An air cylinder on a robot's hand opens a sealant valve. Its outer end needs a closure that holds the air in and comes off for service. Datum: the cylinder's end face, z = 0, outwards positive.

- Cylinder: 40 across, bore 24 with a short lead-in at its mouth.
- Air port: 2.5 wide, centred in the bore's wall at z = −8; it must stay open.
- Piston: its face comes up to z = −11.
- Four M3 screws on a 32 circle, at 45° to the port, run the cylinder's whole length into the valve body. They also clamp the cylinder to the body, with a diaphragm between them that holds back sealant: 10 bar over 20 across, or 314 N outwards.
- Air: 6 bar, switched for every bead, which pushes outwards with 271 N.
- Weight counts, as the arm carries it.
- Number: 50 a year.

The cap is a stepped disc, turned from 6061-T6 for its low weight. The flange is 40 across like the cylinder and 5 thick. Four holes of 3.4 take the long screws, so the cylinder needs no threads at its end. With air and sealant together each bears at most (271 + 314) / 4 = 146 N, which is little for an M3. Undoing them frees the cylinder as well as the cap, so the pressure of both air and sealant must be let off first.

A plug of 23.9, also 5 long, centres the cap in the 24 bore. It ends at z = −5, and the air port begins at −6.75, so the port stays open.

The plug carries a groove 2 wide with a root of 21.6, for an O-ring of 1.5 cord. In the bore that leaves 1.2, a squeeze of 20%. Sealing on the bore rather than under the flange means that tightness doesn't depend on how evenly the screws are pulled. A 0.5 chamfer helps the plug in. The cap is anodised.

The model, in CadQuery:

```python
"""Valve cap."""

import cadquery as cq

VALVE_W = 40
CYLINDER_BORE, VALVE_CAP_T, VALVE_PCD = 24, 5, 32
CLEAR = {3: 3.4, 4: 4.5, 5: 5.5, 6: 6.6, 8: 9, 10: 11}

profile = [
    (0, -5),
    (CYLINDER_BORE / 2 - 0.5, -5),
    (CYLINDER_BORE / 2 - 0.05, -4.5),
    (CYLINDER_BORE / 2 - 0.05, 0),
    (VALVE_W / 2, 0),
    (VALVE_W / 2, VALVE_CAP_T - 0.5),
    (VALVE_W / 2 - 0.5, VALVE_CAP_T),
    (0, VALVE_CAP_T),
]
d, z, width = 21.6, -3.5, 2
groove = cq.Workplane("XY", origin=(0, 0, z)).circle(d / 2 + 5).circle(d / 2).extrude(width)

result = (
    cq.Workplane("XZ")
    .polyline(profile)
    .close()
    .revolve(360, (0, 0, 0), (0, 1, 0))
    .cut(groove)
    .faces(">Z")
    .workplane(origin=(0, 0, VALVE_CAP_T))
    .polarArray(VALVE_PCD / 2, 45, 360, 4)
    .hole(CLEAR[3])
)
```
